Design the carrier for the electrics of a washing robot; it is built up on the bench, then lowered into a sealed tub. It should spread the heat of three motor drivers.

Datum: midway between the two rear posts; x forward, y left, in mm. Four M4 posts stand at x 0 and 286, y ±84, 10 above the floor. The units have holes for M3 screws:
- drivers: x 187 and 269, at y 62, 0 and −62;
- fuse holder: x 2 and 66, y −55;
- relay: x 101, y −77;
- distribution block: x 151, y ±44;
- control board: x 1 and 101, y −3 and 63, held 7 above the carrier.

A glued radio receiver, 44 × 26, sits at x 140, y 70. Gearmotors leave 198 of width; end walls stand at x −58 and 312. Higher up, a gutter across the tub reaches forward to x −13, and a cable socket in the front wall reaches back to x 296; the carrier is lowered between these two. The units weigh under 1 kg. 300 a year.

A flat plate is enough: it carries under 1 kg on four posts, and a single sheet lets the drivers' heat spread over its whole area. I choose 5052-H32, left unpainted, 3 mm thick. That thickness gives an M3 thread six turns, so the units screw straight into the plate without nuts underneath, where no hand reaches once it is in the tub.

It measures 302 × 188 mm. That leaves 5 mm to the gearmotors on each side, so it can be lowered between them with its units on. Lengthwise it runs from x −8 to 294, and so passes the gutter by 5 mm and the socket by 2 mm. The corners are rounded to 5 mm.

The outline is laser-cut. Eleven holes are drilled and tapped M3 for drivers, fuse holder, relay and distribution block. Four 4.2 mm holes take pressed-in standoffs, which hold the control board clear of the metal. Four 4.5 mm holes pass the M4 screws into the posts, with some play for the welded tub. The receiver is glued and needs no hole.

The model, in build123d:

```python
"""Tray. The origin lies 56 ahead of the brief's datum, the middle between the rear posts; z = 0 is the underside."""

from functools import cache
from build123d import *

UNDER = (Align.CENTER, Align.CENTER, Align.MAX)
CLEAR = {3: 3.4, 4: 4.5, 5: 5.5, 6: 6.6, 8: 9}
STANDOFF = {3: 4.2, 4: 7.1}  # self-clinching standoff: hole
TRAY_REAR = -64
TRAY_FRONT = 238
TRAY_HALF = 94
TRAY_T = 3
TRAY_POSTS = [(x, y) for x in (-56, 230) for y in (-84, 84)]
DRIVERS = [(172, y) for y in (62, 0, -62)]
DRIVER_EARS = 41
FUSE_AT = (-22, -55)
FUSE_EARS = 32
RELAY_AT, RELAY_EAR = (45, -55), 22
TERMINALS_AT, TERMINAL_EARS = (95, 0), 44
BOARD = (110, 76, 1.6)
BOARD_AT = (-5, 30)
BOARD_INSET = 5
BOARD_HOLES = [(i * (BOARD[0] / 2 - BOARD_INSET), j * (BOARD[1] / 2 - BOARD_INSET)) for i in (-1, 1) for j in (-1, 1)]
TRAY_TAPS = [*[(x + k * DRIVER_EARS, y) for x, y in DRIVERS for k in (-1, 1)],
             *[(FUSE_AT[0] + k * FUSE_EARS, FUSE_AT[1]) for k in (-1, 1)],
             (RELAY_AT[0], RELAY_AT[1] - RELAY_EAR),
             *[(TERMINALS_AT[0], TERMINALS_AT[1] + k * TERMINAL_EARS) for k in (-1, 1)]]


def holes(d, depth, *places):
    """Holes that go down from the places."""
    with Locations(*places):
        Cylinder(d / 2, depth, align=UNDER, mode=Mode.SUBTRACT)


@cache
def make_tray():
    """Carries the electrics and spreads the drivers' heat."""
    with BuildPart() as tray:
        with BuildSketch():
            with Locations(((TRAY_REAR + TRAY_FRONT) / 2, 0)):
                RectangleRounded(TRAY_FRONT - TRAY_REAR, 2 * TRAY_HALF, 5)
        extrude(amount=TRAY_T)
        holes(CLEAR[4], TRAY_T, *[(x, y, TRAY_T) for x, y in TRAY_POSTS])
        holes(STANDOFF[3], TRAY_T, *[(BOARD_AT[0] + x, BOARD_AT[1] + y, TRAY_T) for x, y in BOARD_HOLES])
        holes(3, TRAY_T, *[(x, y, TRAY_T) for x, y in TRAY_TAPS])
    return tray.part


result = make_tray()
```
